A carriage's rack drive is thrown in and out of mesh by swinging this part, which carries pinion and motor, over a floor. Origin on the rack's tooth tips; x along the rack, y toward it.

- Pinion sleeve, 24 mm, pressed in at (0, -10.2)
- Motor on four stand-offs, M4, at x = -54 and 24, y = -28.2 and 7.8. Its 8 mm shaft at (-27, -10.2) ends 4 mm below the top face
- 8 mm shoulder screws in the floor: pivot at (60, 2), guides at (-42, 23) and (-69, -26)
- Swing 3.8°; 0.5 mm gap to the floor
- A cam pushes an 8 mm upright pin at (30.8, -52) toward -x with up to 313 N, 11 mm above the top face
- Against it, a 6 mm spring, 18 mm long in mesh, starts at x = 4 on y = -52
- Keep clear of a supply at x > -24, y > 20.5, a block at y < -63, the spring's own block at x = -3 to 9, y = -64 to -40, and 10 mm screw heads at (-68, -56) and (-68, 38)
- 150 yearly

Pinion, pivot and cam pin must keep their distances, or the mesh changes. I mill the plate from 6061-T6 and bore the pinion's seat, the pivot and the cam pin's hole in one set-up.

It is 9.5 mm thick, which gives the sleeve and the 8 mm pin a fair press length. The guide screws run in curved slots, 8.4 mm wide, drawn about the pivot for the 3.8° swing. They keep the plate flat without steering it.

An 11 mm hole lets the motor shaft dip in. The stand-off screws are countersunk from below, because only 0.5 mm lies under the plate.

A 22 mm wide tongue reaches out to the cam pin. At its root, 17 mm from the pin, 313 N gives 5.3 N m in the plate's plane, or about 7 MPa. The cam pushes 15.75 mm above the middle of the plate's thickness, so it also twists the tongue with 4.9 N m, or about 10 MPa in shear. Together they stay under 20 MPa, and 6061-T6 yields at about 275 MPa. A 6.5 mm pocket, 5 mm deep in the tongue's edge, holds the spring.

The outline steps round the supply and slants past the screw head at (-68, 38). Its corners have a 5.5 mm radius, so a 10 mm cutter can follow them.

The model, in CadQuery:

```python
"""Swivel plate; z = 0 is its underside."""

import cadquery as cq
from math import atan2, cos, hypot, radians, sin

CLEARANCE = {3: 3.4, 4: 4.5, 5: 5.5, 6: 6.6, 8: 9}
SINK = 2.24  # ISO 10642 head, in diameters
FINE_MODULE, FINE_TEETH = 1, 18  # motor pinion
DOWEL_FIT = 0.02
LEAD_IN = 0.4
RACK_MODULE = 1.5
PINION_TEETH = 15
PINION_SHIFT = 0.3
PINION_R = RACK_MODULE * PINION_TEETH / 2
PINION_Y = RACK_MODULE * (1 - PINION_SHIFT) - PINION_R
GEAR_TEETH = 36
OUTPUT_X = -FINE_MODULE * (GEAR_TEETH + FINE_TEETH) / 2
SWIVEL_T = 9.5
SLEEVE_D = 24
STAND_OFFS = [(x, PINION_Y + y) for x in (-54, 24) for y in (-18, 18)]
SWIVEL_PIVOT, SWIVEL_KEEPERS, SWIVEL_SWING = (60, 2), [(-42, 23), (-69, -26)], 3.8
CAM_X = 44
CAM_Y = -52
CAM_R = 7.5
CAM_THROW = 1.75
FOLLOWER_D = 8
CAM_PAST = 8
CAM_CENTRE = (-CAM_THROW * cos(radians(CAM_PAST)), CAM_THROW * sin(radians(CAM_PAST)))
FOLLOWER = (CAM_X + CAM_CENTRE[0] - CAM_R - FOLLOWER_D / 2, CAM_Y)
SPRING_D = 6
SPRING_SEAT = 5
SPRING_EDGE = 17
SWIVEL_OUTLINE = [(-80, -35), (SPRING_EDGE, -35), (SPRING_EDGE, -60), (39, -60), (39, -35), (71, -8), (71, 15), (-28, 15), (-31, 40), (-52, 40), (-80, -12)]


def arc_slot(centre, start, angle, width):
    """The way that a pin at start takes when it swings about centre."""
    dx, dy = start[0] - centre[0], start[1] - centre[1]
    r, a = hypot(dx, dy), atan2(dy, dx)

    def side(radius):
        turns = [a + radians(angle) * k / 2 for k in range(3)]
        return [(centre[0] + radius * cos(t), centre[1] + radius * sin(t)) for t in turns]

    outer, inner = side(r + width / 2), side(r - width / 2)
    return (
        cq.Workplane("XY")
        .moveTo(*outer[0])
        .threePointArc(outer[1], outer[2])
        .tangentArcPoint(inner[2], relative=False)
        .threePointArc(inner[1], inner[0])
        .tangentArcPoint(outer[0], relative=False)
        .close()
    )


plate = cq.Workplane("XY").polyline(SWIVEL_OUTLINE).close().extrude(SWIVEL_T).edges("|Z").fillet(5.5)

plate = (
    plate.faces(">Z")
    .workplane(origin=(0, 0, 0))
    .pushPoints([(0, PINION_Y)])
    .cskHole(SLEEVE_D, SLEEVE_D + 2 * LEAD_IN, 90)
    .pushPoints([SWIVEL_PIVOT])
    .cskHole(8, 8 + 2 * LEAD_IN, 90)
    .pushPoints([FOLLOWER])
    .cskHole(FOLLOWER_D - DOWEL_FIT, FOLLOWER_D - DOWEL_FIT + 2 * LEAD_IN, 90)
    .pushPoints([(OUTPUT_X, PINION_Y)])
    .hole(11)
)

for keeper in SWIVEL_KEEPERS:
    plate = plate.cut(arc_slot(SWIVEL_PIVOT, keeper, -SWIVEL_SWING, 8.4).extrude(SWIVEL_T))

# seen from below, y is reversed
plate = (
    plate.faces("<Z")
    .workplane(origin=(0, 0, 0))
    .pushPoints([(x, -y) for x, y in STAND_OFFS])
    .cskHole(CLEARANCE[4], SINK * 4, 90)
)

spring_seat = (
    cq.Workplane("YZ", origin=(SPRING_EDGE, CAM_Y, SWIVEL_T / 2))
    .circle((SPRING_D + 0.5) / 2)
    .extrude(SPRING_SEAT)
)

result = plate.cut(spring_seat)
```
